At the front left corner of a machine's guard hood, one upright also carries the operator's screen. It stands on the table, and the hood's top is 1,060 mm above that. Rails 40 mm square with a tapped core meet it at 20 and 1,040 mm, both from the right and from behind; the rear ones run in line with its outer edge. Panes 5 mm thick fill the bays between them. The screen weighs 4.4 kg and hangs about 120 mm in front of the post's centre. Leads up to 6 mm thick must pass from front to back at 538, 665 and 690 mm. One is needed per machine, ten a year.

I use 40 x 80 slotted 6063 profile, sawn to 1,060 mm. Its slots hold the panes and take the nuts for the screen's arm at any height. The 80 mm side faces forward, which leaves one cell for the rear rails and a free slot beside it for small fittings.

Each rail carries a screw in its core whose head slides into the post's slot. A 7 mm hole through the post lets a hex key reach that screw: across the width for the rails on the right, front to back for the rear ones, at both heights.

The leads get three 10 mm holes on the centre line between the cells, wide enough for a rubber sleeve. The screen's 43 N at 120 mm makes 5 N·m, which the rails, 1,020 apart, hold with about 5 N each.

CAD program (CadQuery, mm):

```python
"""Monitor post, its foot at z = 0. It stands in the machine turned half round: +x is the hood's outer, left side and +y the front."""

import cadquery as cq

P, SLOT, LIP, CHAMBER, SLOT_DEPTH, CORE, PROFILE_R = 40, 8.2, 4.5, 20, 12.2, 6.8, 3
WEB = 1.8  # a slot's slanted wall stands this far from the diagonal
KEY_HOLE = 7  # the hex key reaches each connector screw through it
TABLE_TOP = 730
SHOULDER = 1790
CORNER_POST = SHOULDER - TABLE_TOP
CABLE_HOLE = 10
STOP_Z = 1268
MONITOR_LEAD_Z = 1420
RESET_Z = 1395


def profile_section():
    face, floor = P / 2, P / 2 - SLOT_DEPTH
    half = [
        (floor - WEB, floor),
        (CHAMBER / 2, CHAMBER / 2 + WEB),
        (CHAMBER / 2, face - LIP),
        (SLOT / 2, face - LIP),
        (SLOT / 2, face),
    ]
    slot = [*half, *[(-x, y) for x, y in reversed(half)], half[0]]
    slots = [
        cq.Location((x, 0, 0), (0, 0, 1), turn)
        for x, turn in [(-P / 2, 0), (-P / 2, 180), (P / 2, 0), (P / 2, 180), (-P / 2, 90), (P / 2, -90)]
    ]
    void = face - CHAMBER / 2 - 4.4
    side = [(7.8, -17.2), (7.8, -10.6), (12.2, -6), (12.2, 6), (7.8, 10.6), (7.8, 17.2)]
    return (
        cq.Sketch()
        .rect(2 * P, P)
        .vertices()
        .fillet(PROFILE_R)
        .reset()
        .push(slots)
        .polygon(slot, mode="s")
        .reset()
        .push([(-P / 2, 0), (P / 2, 0)])
        .circle(CORE / 2, mode="s")
        .reset()
        .rarray(2 * P - void - 4.4, P - void - 4.4, 2, 2)
        .rect(void, void, mode="s")
        .reset()
        .polygon([*side, *[(-x, -y) for x, y in side], side[0]], mode="s")
        .reset()
    )


def corner_post(*cable_heights):
    heights = [P / 2, CORNER_POST - P / 2]
    keys_x = cq.Workplane("YZ").pushPoints([(0, z) for z in heights]).circle(KEY_HOLE / 2).extrude(P, both=True)
    keys_y = cq.Workplane("XZ").pushPoints([(P / 2, z) for z in heights]).circle(KEY_HOLE / 2).extrude(P / 2, both=True)
    cable_holes = (
        cq.Workplane("XZ")
        .pushPoints([(0, z - TABLE_TOP) for z in cable_heights])
        .circle(CABLE_HOLE / 2)
        .extrude(P / 2, both=True)
    )
    return (
        cq.Workplane("XY")
        .placeSketch(profile_section())
        .extrude(CORNER_POST)
        .cut(keys_x)
        .cut(keys_y)
        .cut(cable_holes)
    )


result = corner_post(STOP_Z, RESET_Z, MONITOR_LEAD_Z)
```
